- A steadying grip on the near edge of a crawler's deck, used with winter gloves.
- Datum: deck centre, on its underside. The deck is 7.94 mm thick and its near edge is at y -109.
- Four M5 screws come down through the deck at y -98.5, x -127, -57, 65 and 135.
- Two guide posts stand on the deck at x -25.5 and 45.5, y -96. Their M5 screws come up from below and must be able to clamp through this part.
- Drive walls reach y -86.4 under the deck. The nearest screw head on them stands out to y -90.4, from x 141.5 to 148.5, and lies 1.3 to 8.3 mm below the deck's underside. Wheels below come within 11.5 mm of its underside.
- Load: 250 N downward at the middle of the grip.
- Finger room: at least 30 mm. A knurled hand screw above the deck, 24 mm across at x 10, reaches out to y -122.5; it moves up and down with the detector, and at its lowest comes to 7.9 mm above the datum.
- Outdoors. 30 a year.

A single flat plate can be both grip and edge stiffener, so I laser-cut it from 6.35 mm 6061-T6 and need no joint or bend. It lies under the deck, clear of the wheels.

The root strip runs from x -134 to 141 and covers all four screws. Its threads are tapped straight into the plate, 6.35 mm deep. Two 5.5 mm holes let the post screws through, so the strip backs the deck where the posts pull. Its inner edge at y -88 clears the drive walls by 1.6 mm. Its end at x 141 stops only 0.5 mm short of the screw head, and play in the screw holes can use that up, so push the plate toward -x while its screws are tightened.

The grip is 230 mm wide and stands 55 mm out from the deck, which leaves 44.5 mm for fingers, and 31 mm in front of the hand screw. Its bar is 10.5 mm wide. With 250 N at the middle of the 181 mm opening, and the ends taken as free, bending is 11.3 N m over the rounded bar's 69.9 mm³, or 162 MPa, below the 240 MPa at which 6061-T6 may yield. The inner corners have 14 mm radii, where bar and legs meet. The laser leaves the bar's long edges square, which would be sharp in the hand and catch gloves, so after cutting the plate is rounded to 0.5 mm all round its outline and the opening, on both faces.

The part in CadQuery (millimetres):

```python
"""Flat handle. x and y run from the deck's centre; z = 0 is the handle's own underside, 6.35 mm below the deck's."""

import cadquery as cq

DECK_Y = 109
STRIP_T, STRIP_X, STRIP_IN, STRIP_Y, STRIP_SCREWS = 6.35, (-134, 141), 88, 98.5, (-127, -57, 65, 135)
GRIP_X, GRIP_Y, GRIP_LEG, GRIP_BAR = 115, 164, 24.5, 10.5
POST_X = 10
POST_Y = 96
POST_PITCH = 71
CLEARANCE = {3: 3.4, 4: 4.5, 5: 5.5, 6: 6.6}

POSTS = [(POST_X + s * POST_PITCH / 2, -POST_Y) for s in (-1, 1)]


def make_flat_handle():
    (x0, x1), inner = STRIP_X, GRIP_X - GRIP_LEG
    window = (
        cq.Workplane("XY", origin=(0, GRIP_BAR - GRIP_Y, 0))
        .box(2 * inner, 1 - DECK_Y - (GRIP_BAR - GRIP_Y), STRIP_T, centered=(True, False, False))
        .edges("|Z and >Y").fillet(1)
        .edges("|Z and <Y").fillet(14)
    )
    handle = (
        cq.Workplane("XY")
        .polyline([
            (x0, -STRIP_IN), (x0, 1 - DECK_Y), (-GRIP_X, 1 - DECK_Y), (-GRIP_X, -GRIP_Y),
            (GRIP_X, -GRIP_Y), (GRIP_X, 1 - DECK_Y), (x1, 1 - DECK_Y), (x1, -STRIP_IN),
        ])
        .close()
        .extrude(STRIP_T)
        .edges("|Z")
        .edges(cq.selectors.BoxSelector((-GRIP_X - 1, -DECK_Y, -1), (GRIP_X + 1, 2 - DECK_Y, STRIP_T + 1)))
        .fillet(1)
        .edges("|Z and (<X or >X)").fillet(2)
        .edges("|Z and <Y").fillet(12)
        .cut(window)
    )
    handle = handle.faces("|Z").edges().fillet(0.5)  # the laser leaves them square, and sharp in the hand
    return (
        handle.faces(">Z").workplane(origin=(0, 0, 0))
        .pushPoints([(x, -STRIP_Y) for x in STRIP_SCREWS])
        .hole(5)
        .faces(">Z").workplane(origin=(0, 0, 0))
        .pushPoints(POSTS)
        .hole(CLEARANCE[5])
    )


result = make_flat_handle()
```
